- Job: takes the drive from a toothed belt to the end of a ball screw.
- Shaft: 6 mm, 16 mm long from its shoulder to its tip (datum: the shoulder). The last 7 mm have a flat 2.5 mm from the centre.
- Belt: HTD 3M, 65 teeth, 9 mm wide, running from 0.5 to 9.5 mm from the shoulder.
- The other pulley has 30 teeth, turns at the same speed and sits 52.5 mm away. Its one flange guides the belt on the shoulder side.
- Assembly: the belt is an endless loop and already hangs on the other pulley when this one is pushed onto the shaft.
- Torque 0.32 N m, 0.95 N m at peak, both ways; 3,000 rpm.
- A cover's wall stands 17 mm from the shoulder.
- It must come off with a hex key for a belt change.
- 1,200 a year.

Equal speeds mean 30 teeth here too, which gives 27.9 mm over the tips. I turn the blank from 7075-T6 and cut the grooves. The aluminium keeps the rotating mass low.

The tooth track is 10 mm wide and starts at the shoulder, open on that side. That lets the pulley slide into the hanging belt. Its single flange, 32 mm across, is on the outer side, so together with the other pulley's flange it keeps the belt from running off either way.

Beyond the flange is a hub 16 mm across and 5 mm long, which ends level with the shaft's tip, 1 mm from the cover. Two M3 set screws enter it at right angles. One bears on the flat and carries the torque in both directions; the other steadies the pulley on the round. Both can be reached as soon as the cover is off.

The model, in CadQuery:

```python
"""Screw pulley."""

import cadquery as cq

SHAFT_END_D = 6
TEETH, PULLEY_D, GROOVE_D, GROOVE_DEPTH, TIP_R = 30, 27.9, 1.85, 1.3, 0.3  # HTD 3M grooves
FACE_W = 10
FLANGE_D, FLANGE_T, FLARE_D, FLARE = 32, 1, 30, 0.3  # one flange on each pulley, on opposite sides of the belt
HUB_D, HUB_L, HUB_SCREW_ANGLES = 16, 5, (0, 90)  # the screw pulley's hub
PULLEY_L, GROOVE_R = FACE_W + FLANGE_T, PULLEY_D / 2 - GROOVE_DEPTH + GROOVE_D / 2


def turned(outline):
    """Revolves (radius, z) corners about the z axis."""
    return cq.Workplane("XZ").polyline(outline).close().revolve(360, (0, 0, 0), (0, 1, 0))


def pulley_body(bore_d, hub_d, hub_l):
    """What both pulleys have: teeth that are open at z = 0, then the flange, then the hub."""
    hub, end = hub_d / 2, PULLEY_L + hub_l
    teeth = (
        cq.Sketch()
        .circle(PULLEY_D / 2)
        .parray(GROOVE_R, 0, 360, TEETH)
        .circle(GROOVE_D / 2, mode="s")
        .reset()
        .vertices()
        .fillet(TIP_R)
        .reset()
    )
    flange_and_hub = turned([(0, FACE_W), (FLARE_D / 2, FACE_W), (FLANGE_D / 2, FACE_W + FLARE), (FLANGE_D / 2, PULLEY_L), (hub, PULLEY_L), (hub, end - 0.3), (hub - 0.3, end), (0, end)])
    return (
        cq.Workplane("XY")
        .placeSketch(teeth)
        .extrude(FACE_W)
        .union(flange_and_hub)
        .faces("<Z")
        .workplane(origin=(0, 0, 0))
        .cskHole(bore_d, bore_d + 0.6, 90)
        .faces(">Z")
        .workplane(origin=(0, 0, end))
        .cskHole(bore_d, bore_d + 0.6, 90)
    )


HUB_SCREW_Z = PULLEY_L + HUB_L / 2

pulley = pulley_body(SHAFT_END_D, HUB_D, HUB_L)
for angle in HUB_SCREW_ANGLES:
    screw_hole = cq.Workplane("YZ", origin=(0, 0, HUB_SCREW_Z)).circle(3 / 2).extrude(HUB_D)
    pulley = pulley.cut(screw_hole.rotate((0, 0, 0), (0, 0, 1), angle))

result = pulley
```
